This part holds a small motor and a rotor shaft parallel, so that their gears mesh. There are four in each toy quadcopter, 800,000 a year. Datum: the rotor's axis; z 0 is the pod's mounting face.

- Motor: 8 mm can, 16 mm long, axis 11.6 mm inboard, front face down at z −2.7. A 4.1 mm pinion on its shaft goes in with it from above. Two 0.8 mm leads run down the can's inboard side and leave inboard at about z 6.
- Shaft: two bronze bushes, 5 mm outside and 3 mm long, starting at z −2.7 and z 8.9.
- Pod: two 3.42 mm seats, 1.7 mm deep, at radius 13.4 mm, ±110° from outward. 1.7 mm screws pass up through them. Bosses of the upper shell come down to z 1 there.
- Room: a gear of radius 10.1 mm turns below z −4.2. Its 4.2 mm hub rises to z −2.85 and passes the rotor's lift to the lower bush. Inboard, the pod's wall stands at radius 16.4 mm below z −1.3; above that the pod is open to the arm. A 7.2 mm collar surrounds the shaft above z 7.

The teeth push with 0.5 N and the rotor lifts with 0.45 N. Air may be damp.

Gear centres are safest when one piece sets them, so the motor's cup and the bushes' tube are moulded together. The material is acetal, because it hardly swells in damp air and the press fits keep their grip.

The cup's bore is 7.92 mm and holds the can over 8.2 mm of its length. A 5 mm hole in its floor lets the pinion through. Each bush is pressed into a 4.92 mm seat against a shoulder, the lower one from below, so the rotor's lift pushes it further home. The tube is 7 mm across and tapers, which clears the collar.

A 1 mm plate joins cup, tube and both fixing points, and upright ribs stiffen it. The upper shell clamps this plate. Two 3.5 mm spigots press into the pod and hold the drive until then.

A fork with a 1.5 mm gap pinches the two leads, so a light pull doesn't reach the motor.

The part in FreeCAD (millimetres):

```python
"""Motor holder, drawn about the rotor's axis with x outward. Heights are above the floor: the pod's mounting face, z 0 in the brief, is at z 62 here."""

import math
import FreeCAD as App
import Part
from FreeCAD import Vector

DRAFT, LEAD_IN = 1, 0.3
GRIP = 0.08  # interference of a press fit in plastic
SMALL_CLEAR = 1.9
MOTOR_WIRE = 0.8
SEAM = 66
POST_R = 13.4
POD_SCREW_TURN = 110
POD_JOINT = 62
WELL_D = 5.1
SPIGOT_D = 3.5
SPIGOT_H = 1.7
PINCH = 0.1  # a notch is so much narrower than the pair of leads that it holds
MODULE = 0.3
PINION_TEETH = 11
GEAR_TEETH = 66
CENTRES = MODULE * (PINION_TEETH + GEAR_TEETH) / 2 + 0.05  # the teeth run free and stay in mesh 0.1 either way
MOTOR_D = 8
MOTOR_Z = 59.3
BUSH_D = 5
BUSH_L = 3
BUSH_Z = (59.3, 70.9)
HOLDER_T, HOLDER_WALL, HOLDER_TOP, TUBE_D, TUBE_TOP = 1, 0.8, 67.5, 7, 73.2
FORK_L, FORK_FLOOR, FORK_TOP = 2, 67, 69.4  # on the holder, for the motor's leads

AXIS = Vector(0, 0, 1)


def polar(r, turn):
    return Vector(r * math.cos(math.radians(turn)), r * math.sin(math.radians(turn)), 0)


POD_SCREWS = [polar(POST_R, s * POD_SCREW_TURN) for s in (1, -1)]


def turned(*points):
    """A body of revolution about z through (r, z) points."""
    corners = [Vector(r, 0, z) for r, z in points]
    return Part.Face(Part.makePolygon(corners + corners[:1])).revolve(Vector(), AXIS, 360)


def drum(d, z0, z1, edge=0.0, lean=DRAFT):
    """A round boss, d across at z0, that narrows toward z1 and has its edge rounded there."""
    r1 = d / 2 - abs(z1 - z0) * math.tan(math.radians(lean))
    boss = turned((0, z0), (d / 2, z0), (r1, z1), (0, z1))
    if edge:
        rim = [e for e in boss.Edges if isinstance(e.Curve, Part.Circle) and abs(e.CenterOfMass.z - z1) < 1e-4]
        boss = boss.makeFillet(edge, rim)
    return boss


def bore(d, mouth, end, lead=LEAD_IN):
    """A hole of diameter d from its mouth, which has a lead-in, to its end."""
    way = math.copysign(1, end - mouth)
    return turned((0, mouth), (d / 2 + lead, mouth), (d / 2, mouth + way * lead), (d / 2, end), (0, end))


def block(x0, x1, y0, y1, z0, z1):
    return Part.makeBox(abs(x1 - x0), abs(y1 - y0), abs(z1 - z0), Vector(min(x0, x1), min(y0, y1), min(z0, z1)))


def rounded(length, width, corner, z):
    """The outline of a rectangle with round corners, at height z."""
    x, y = length / 2, width / 2
    u, v = x - corner, y - corner
    k = corner * math.sqrt(0.5)
    curves = [
        Part.LineSegment(Vector(-u, -y, z), Vector(u, -y, z)),
        Part.Arc(Vector(u, -y, z), Vector(u + k, -v - k, z), Vector(x, -v, z)),
        Part.LineSegment(Vector(x, -v, z), Vector(x, v, z)),
        Part.Arc(Vector(x, v, z), Vector(u + k, v + k, z), Vector(u, y, z)),
        Part.LineSegment(Vector(u, y, z), Vector(-u, y, z)),
        Part.Arc(Vector(-u, y, z), Vector(-u - k, v + k, z), Vector(-x, v, z)),
        Part.LineSegment(Vector(-x, v, z), Vector(-x, -v, z)),
        Part.Arc(Vector(-x, -v, z), Vector(-u - k, -v - k, z), Vector(-u, -y, z)),
    ]
    return Part.Wire([c.toShape() for c in curves])


def prism(length, width, corner, z0, z1, lean):
    """A rounded plan outline, true at z0, carried to z1 and narrowing by the draft angle lean."""
    narrow = abs(z1 - z0) * math.tan(math.radians(lean))
    root = rounded(length, width, corner, z0)
    tip = rounded(length - 2 * narrow, width - 2 * narrow, corner - narrow, z1)
    return Part.makeLoft([root, tip], True, True)


def fin(x0, x1, thick, root, tip):
    """A rib along x, thick at its tip and drafted back to its root."""
    wide = thick / 2 + abs(tip - root) * math.tan(math.radians(DRAFT / 2))
    corners = [Vector(x0, -wide, root), Vector(x0, wide, root), Vector(x0, thick / 2, tip), Vector(x0, -thick / 2, tip)]
    return Part.Face(Part.makePolygon(corners + corners[:1])).extrude(Vector(x1 - x0, 0, 0))


def arm(length, turn):
    """A flat arm of the holder from the rotor's axis to a round end."""
    r, z = (WELL_D - 0.3) / 2, POD_JOINT
    curves = [
        Part.LineSegment(Vector(0, r, z), Vector(0, -r, z)),
        Part.LineSegment(Vector(0, -r, z), Vector(length, -r, z)),
        Part.Arc(Vector(length, -r, z), Vector(length + r, 0, z), Vector(length, r, z)),
        Part.LineSegment(Vector(length, r, z), Vector(0, r, z)),
    ]
    plan = Part.Face(Part.Wire([c.toShape() for c in curves]))
    return plan.extrude(Vector(0, 0, HOLDER_T)).rotated(Vector(), AXIS, turn)


HOLDER_BOTTOM = MOTOR_Z - HOLDER_WALL
MOTOR_AT = Vector(-CENTRES, 0, 0)


def holder_slits():
    """The fork that pinches the motor's leads, and the gap that lets the cup clear the pod."""
    return [block(-CENTRES - MOTOR_D, -CENTRES - 2, -s, s, z0, z1) for s, z0, z1 in ((MOTOR_WIRE - PINCH / 2, FORK_FLOOR, FORK_TOP + 1), (2.3, HOLDER_BOTTOM - 1, POD_JOINT))]


cup = MOTOR_D + 2 * HOLDER_WALL + 0.1
solids = [arm(CENTRES, 180)] + [arm(POST_R, s * POD_SCREW_TURN) for s in (1, -1)]
solids += [drum(cup, POD_JOINT, z, lean=DRAFT / 2).translated(MOTOR_AT) for z in (HOLDER_BOTTOM, HOLDER_TOP)]
solids += [drum(TUBE_D, POD_JOINT, z, LEAD_IN, DRAFT / 2) for z in (BUSH_Z[0] + 0.3, TUBE_TOP)]
solids.append(fin(-CENTRES + MOTOR_D / 2 + 0.3, -TUBE_D / 2 + 0.4, HOLDER_WALL, POD_JOINT + HOLDER_T, HOLDER_TOP - 0.5))
solids += [fin(TUBE_D / 2 - 0.4, POST_R - 3.2, HOLDER_WALL, POD_JOINT + HOLDER_T, SEAM - 1).rotated(Vector(), AXIS, s * POD_SCREW_TURN) for s in (1, -1)]
fork = prism(FORK_L, 2 * (MOTOR_WIRE + HOLDER_WALL) + 0.1, 0.3, POD_JOINT, FORK_TOP, DRAFT / 2)
solids.append(fork.translated(Vector(-CENTRES - (MOTOR_D + FORK_L) / 2 - 0.3, 0, 0)))
solids += [drum(SPIGOT_D, POD_JOINT, POD_JOINT - SPIGOT_H + 0.1, 0.15, 0).translated(at) for at in POD_SCREWS]  # pressed into the pod, they hold the drive until the shells close
holder = solids[0].multiFuse(solids[1:]).removeSplitter()

holes = [
    bore(MOTOR_D - GRIP, HOLDER_TOP, MOTOR_Z, 0.25).translated(MOTOR_AT),
    drum(5, HOLDER_BOTTOM - 1, MOTOR_Z + 1, lean=0).translated(MOTOR_AT),
    bore(BUSH_D - GRIP, BUSH_Z[0] + 0.3, BUSH_Z[0] + BUSH_L, 0.2),
    bore(BUSH_D - GRIP, TUBE_TOP, BUSH_Z[1], 0.2),
    drum(BUSH_D - 0.9, BUSH_Z[1], BUSH_Z[0] + BUSH_L, lean=DRAFT / 2),
    *holder_slits(),
    *[drum(SMALL_CLEAR, POD_JOINT - SPIGOT_H, POD_JOINT + 2, lean=0).translated(at) for at in POD_SCREWS],
]

result = holder.cut(holes).removeSplitter()
Part.show(result)
```
